On a folding drone, a flexible clip on the outside of a hollow side beam holds a folded arm. This part sits on the beam's inner face and anchors the clip's screws.

Requirements, measured from the point midway between the screws on that face:
1. Two M5 screws come square through the face, 22 mm to either side, and reach 8 mm past it. Each runs through the beam in a 10 mm sleeve, which ends flush with the face and takes the tightening force.
2. Cables run along the beam from 16 mm below the screw line. The tank's wall is 22 mm from the face.
3. Pulling the arm out loads each screw with about 100 N, on top of its tightening.
4. Nobody can hold a spanner here once the tank is in.
5. Spray and wash water reach it.
6. 800 are needed a year.

Two loose nuts would need holding behind the tank. One plate with both threads can't turn, so the screws tighten from outside alone.

I saw it from 8 mm flat bar in 6063-T6. The thickness equals the screws' reach, so the thread is used over its full 8 mm, 1.6 times the diameter, and no screw end points at the tank. That leaves 14 mm to the tank's wall.

The plate is 20 mm high, so its lower edge stays 6 mm above the cables. At 62 mm long it has 9 mm of metal beyond each hole's centre. The pull of 100 N a screw is small for such a thread; the plate spreads it over the beam's wall. Tightening only presses the plate onto the ends of the sleeves, so it doesn't crush the hollow beam. Sawing, two tapped holes and a coat of paint, with the holes plugged, are all the work it needs. The paint keeps spray and wash water off the aluminium, and thread locker keeps them out of the threads round the stainless screws.

The model, in FreeCAD:

```python
"""Clip plate."""

import FreeCAD as App
import Part
from FreeCAD import Vector

BEAM_H = 60
GUIDE_W = 62
GUIDE_H = 40
GUIDE_BASE = 8
CLIP_PITCH = 44


def bore(d, depth, point):
    return Part.makeCylinder(d / 2, depth, point, Vector(0, 1, 0))


GUIDE_HOLES = [Vector(k * CLIP_PITCH / 2, 0, GUIDE_H - BEAM_H / 2) for k in (1, -1)]
CLIP_PLATE_H = 20


def make_clip_plate():
    """Beside the tank, it takes the screws of a rear arm's clip.

    The origin is on the beam's face, 10 mm below the point midway between the screws; y points away from the beam, z up.
    """
    corner = Vector(-GUIDE_W / 2, 0, GUIDE_HOLES[0].z - CLIP_PLATE_H / 2)
    plate = Part.makeBox(GUIDE_W, GUIDE_BASE, CLIP_PLATE_H, corner)
    return plate.cut([bore(5, GUIDE_BASE, point) for point in GUIDE_HOLES])


result = make_clip_plate()
Part.show(result)
```
